- A drone's battery tray, with the tank under it, is screwed to two thin tubular rails. This part lets each M4 screw be tightened without flattening the rail.
- Rail: aluminium 6061 tube, 18 mm outside, 1.2 mm wall. The screw crosses it through the middle, at right angles. The hole is drilled to suit this part, up to 10 mm.
- On one side the tray's flat wall must bear on it; on the other, the screw's head, 7.6 mm across.
- Screw tension: 2 kN. Hard landing: 120 N across the screw.
- It must stay in the rail when the tray is off, and let no water in.
- Four in each aircraft, 800 a year.

The screw's 2 kN needs a straight path through the rail, so the part is a plain sleeve: 7.5 mm outside, 4.5 mm bore, 18 mm long. That length brings its ends level with the rail's two crests, and the tray's wall bears on metal that can't give way.

The section is 28 mm², so 2 kN presses it to 71 MPa. The outside diameter stays just under that of the screw's head, which therefore covers the whole end, and the hole in the rail stays small.

It is turned from 8 mm bar of 6061, the rail's own alloy, and drilled, as tube of this size isn't stocked. It is welded in at both ends. The welds hold it when the tray is off and keep water out of the rail there. Its 1.5 mm wall is near the rail's 1.2 mm, so both heat alike. At the crests the beads stand proud of the sleeve's ends, so they must be dressed flush after welding; otherwise the tray's wall and the screw's head would sit on the beads and not on the sleeve.

The model, in CadQuery:

```python
"""Rail sleeve."""

import cadquery as cq

CLEAR = {3: 3.4, 4: 4.5, 5: 5.5, 6: 6.6}
BRACE_D = 18
SLEEVE_D = 7.5

outside = SLEEVE_D
inside = CLEAR[4]
thick = BRACE_D

result = cq.Workplane("XY").circle(outside / 2).circle(inside / 2).extrude(thick)
```
